The right arm of a pool robot's carrying handle is a hollow shell, open on its outer side, and needs a cover there. Sizes count from the pivot axis along the arm, and outward from the robot's middle plane. The open face lies 208 mm out at the pivot and slopes outward by 0.08 mm per mm. Its outline grows from 31 mm wide at the pivot to 62 mm at 200 mm, with rounded ends 13 mm before the pivot and 29 mm beyond that. At the pivot is a well of 17.6 mm bore; in it a screw head, 13 mm across, stands on a washer whose face is 199 mm out. A 2.9 mm screw comes from the arm's inner side, 127 mm along and 12 mm forward, through a pad 15 mm below the open face. The 200 N lift stays in the arm; the cover sees hands, knocks, sun and pool water. We need 12,000 a year.

The cover carries no lift, so a thin ASA moulding will do: 2 mm walls, and a domed back that stands 5.5 mm proud at the pivot and 8.5 mm at the grip end. Its rim lies on the arm's sloping face, which is also the mould's parting plane.

One screw isn't enough for the cap, so it has three. A spigot at the pivot keeps the cap from shifting or turning, but it is plain and loose, and can't keep that end from lifting. The spigot is 17.3 mm across in the 17.6 mm well, and hollow, so that it passes round the pivot's screw head and stops 0.6 mm short of the washer. It stands only 4.4 mm deep in the well, whose mouth is 204 mm out. The cap's section has about 350 mm⁴, and ASA 2,200 N/mm², so with the first screw alone a pull of 5 N at the pivot end would bend it up by 5 × 127³ / (3 × 2,200 × 350) = 4.4 mm, and the spigot would be out. The grip end reaches 102 mm past that screw. The section there has about 450 mm⁴, so 5 N at its tip would open the rim by 5 × 102³ / (3 × 2,200 × 450) = 1.8 mm, and fingers could pry it further. So two more 2.9 mm screws, 13 mm long, are driven from outside through recessed seats in the cap: one 30 mm along the arm, the other 200 mm along and 24 mm back, beside the opening into the grip. The same 5 N then lifts the pivot end by 5 × 30³ / (3 × 2,200 × 350) = 0.06 mm, and the grip end, 29 mm past its screw, by 5 × 29³ / (3 × 2,200 × 450) = 0.04 mm. Each head stands on 2.5 mm of ASA and lies below the cap's surface, clear of hands. The arm has no bosses for these two screws yet. Its designer is asked for them: 6 mm across, ending 0.3 mm short of the open face, with 2.3 mm pilots 12 mm deep. The first screw enters a boss that reaches down toward the arm's pad, and its head stays on the inner side, out of sight. The boss ends 0.3 mm short of the pad, so that the screw pulls the rim shut; if it met the pad just as the rim meets the arm, a boss 0.1 mm too long would hold the rim open. The boss has a 2.3 mm pilot for the 2.9 mm thread. The cap has no seal, since nothing asks the arm to stay dry.

The model, in build123d:

```python
"""Right handle cap."""

import math
from bisect import bisect
from functools import cache
from itertools import accumulate
from build123d import *

PILOT_3, CLEAR_3 = 2.3, 3.3  # for 2.9 thread-forming screws
ARM_Y, ARM_FLARE = 208, 0.08  # where the cap meets the arm, and its slope
ARM = [(0, -13, 18, 16, 6), (45, -13, 26, 18, 7), (96, -16, 29, 19, 8), (150, -20, 30, 21, 9), (176, -25, 30, 24, 9),
       (200, -33, 29, 25, 9)]  # along, back edge, front edge, depth of the arm, depth of the cap
ARM_ENDS = (13, 29)
CAP_SCREW = (12, 127)
CAP_SEATS, SEAT_FLOOR = [(0, 30), (-24, 200)], 2.5  # two more screws, from outside, hold both ends; what their heads stand on
PIVOT_END = 174
SHOULDER_L = 25
PIVOT_WELL = 17.6


def plane(axis, at):
    """The sketch plane across an axis; its coordinates are the other two in alphabetical order."""
    return {"x": Plane.YZ.offset(at), "y": Plane.XZ.offset(-at), "z": Plane.XY.offset(at)}[axis]


def outline(corners):
    """A flat face through corners (u, v), rounded where a radius follows."""
    with BuildSketch() as sketch:
        Polygon(*[c[:2] for c in corners], align=None)
        for u, v, r in (c for c in corners if len(c) > 2 and c[2] > 0):
            fillet(sketch.vertices().sort_by_distance((u, v, 0))[0], r)
    return sketch.face()


def slope(length, angle):
    return abs(length) * math.tan(math.radians(angle))


def polar(r, angle):
    return r * math.cos(math.radians(angle)), r * math.sin(math.radians(angle))


def prism(axis, a, b, shape):
    """Corners, or a face, extruded along an axis from a to b."""
    face = shape if isinstance(shape, Face) else outline(shape)
    return Solid.extrude(plane(axis, a) * face, plane(axis, b).origin - plane(axis, a).origin)


def rod(a, b, d, end=None):
    """A cylinder, or a cone that ends at another diameter, from point to point."""
    way = Vector(b) - Vector(a)
    base = Plane(a, z_dir=way)
    return Solid.make_cone(d / 2, end / 2, way.length, base) if end and end != d else Solid.make_cylinder(d / 2, way.length, base)


def peg(axis, a, b, spot, d, draft=0.0):
    """A boss or hole along an axis, of diameter d at a; with draft it narrows toward b."""
    return rod(*(plane(axis, at).from_local_coords(spot) for at in (a, b)), d, d - 2 * slope(b - a, draft))


def pilot(axis, a, b, spot, d):
    """A drafted hole for a thread-forming screw, with its mouth at a."""
    return peg(axis, a, b, spot, d + 0.12, 0.52)


def blend(rows, count):
    """More rows, on curves that pass through the given ones and never overshoot them."""
    steps = [math.dist(a, b) for a, b in zip(rows, rows[1:])]
    rates = [[(v - u) / h for u, v in zip(a, b)] for a, b, h in zip(rows, rows[1:], steps)]
    bends = [rates[0], *([2 * p * q / (p + q) if p * q > 0 else 0 for p, q in zip(a, b)] for a, b in zip(rates, rates[1:])), rates[-1]]
    run, out = [0, *accumulate(steps)], []
    for s in (run[-1] * i / (count - 1) for i in range(count)):
        k = min(bisect(run, s), len(steps)) - 1
        t, h = (s - run[k]) / steps[k], steps[k]
        out.append([(1 + 2 * t) * (1 - t) ** 2 * a + t * (1 - t) ** 2 * h * p + t * t * (3 - 2 * t) * b + t * t * (t - 1) * h * q
                    for a, b, p, q in zip(rows[k], rows[k + 1], bends[k], bends[k + 1])])
    return out


def oval(fullness, count):
    """Points at even steps round a unit superellipse: 2 is a circle, 9 nearly a square."""
    fine = [polar(-1, k / 2) for k in range(721)]
    fine = [Vector(c, s) / (abs(c) ** fullness + abs(s) ** fullness) ** (1 / fullness) for c, s in fine]
    run = [0, *accumulate((b - a).length for a, b in zip(fine, fine[1:]))]
    spots = [(bisect(run, s := run[-1] * k / count) - 1, s) for k in range(count)]
    return [tuple(fine[i] + (fine[i + 1] - fine[i]) * ((s - run[i]) / (run[i + 1] - run[i])))[:2] for i, s in spots]


def sculpt(sections):
    """A smooth loft through closed splines."""
    return Solid.make_loft([Wire(Edge.make_spline([Vector(p) for p in points], periodic=True, parameters=list(range(len(points) + 1))))
                            for points in sections])


def arm_plane(along):
    return ARM_Y + ARM_FLARE * along


def beyond_arm(shift=0.0):
    """All that lies outside the face on which the left handle cap sits."""
    return prism("x", -150, 150, [(arm_plane(-100) + shift, -100), (400, -100), (400, 330), (arm_plane(330) + shift, 330)])


@cache
def teardrop(cap, depth=0.0):
    """The body of the handle's left arm or of its cap; its widest line lies just past their joint, for draft."""
    rows = [(u, back + depth, front - depth, (thin if cap else deep) - depth) for u, back, front, deep, thin in ARM]
    ends = [[(row[0] + way * (size - depth) * math.sqrt(1 - f * f), *(f * v for v in row[1:])) for f in (0.15, 0.35, 0.55, 0.72, 0.86, 0.96)]
            for row, way, size in zip((rows[0], rows[-1]), (-1, 1), ARM_ENDS)]
    return sculpt([[(p * (front if p > 0 else -back), arm_plane(u) + (-0.5 if cap else 0.5) + q * deep, u) for q, p in oval(2.6, 24)]
                   for u, back, front, deep in blend(ends[0] + rows + ends[1][::-1], 56)])


def cap_screw_seat():
    """y of the pad under a cap screw's head, on the arm's inner face."""
    row = min(blend(ARM, 100), key=lambda r: abs(r[0] - CAP_SCREW[1]))
    return round(arm_plane(CAP_SCREW[1]) - row[3], 1)


side = -1

foot, spigot = cap_screw_seat() + 5.5, PIVOT_END + SHOULDER_L + 0.6  # the boss ends 0.3 short of the arm's pad, so that its screw pulls the rim shut
with BuildPart() as pegs:  # a screw boss, and a spigot that sits in the pivot's well
    add([peg("y", foot, ARM_Y + 30, CAP_SCREW, 5.8, -0.6), peg("y", spigot, ARM_Y + 30, (0, 0), PIVOT_WELL - 0.3, -0.6)])
    add(peg("y", spigot, ARM_Y + 30, (0, 0), PIVOT_WELL - 3, 0.6), mode=Mode.SUBTRACT)
with BuildPart() as room:
    add(teardrop(True, 2))
    add(pegs.part, mode=Mode.SUBTRACT)
    add([peg("y", ARM_Y, ARM_Y + 30, spot, 9.6, -0.6) for spot in CAP_SEATS], mode=Mode.SUBTRACT)  # they end level with the rim
with BuildPart() as cap:
    add(teardrop(True))
    add(beyond_arm(), mode=Mode.INTERSECT)
    add(room.part, mode=Mode.SUBTRACT)
    add(pegs.part - beyond_arm())
    add(pilot("y", foot, arm_plane(CAP_SCREW[1]) + 3.5, CAP_SCREW, PILOT_3), mode=Mode.SUBTRACT)
    add([hole for x, z in CAP_SEATS for hole in (peg("y", ARM_Y, ARM_Y + 30, (x, z), CLEAR_3),
                                                 peg("y", arm_plane(z) + SEAT_FLOOR, ARM_Y + 30, (x, z), 6.2, -1))], mode=Mode.SUBTRACT)
    if side < 0:
        mirror(about=Plane.XZ, mode=Mode.REPLACE)

result = cap.part
```
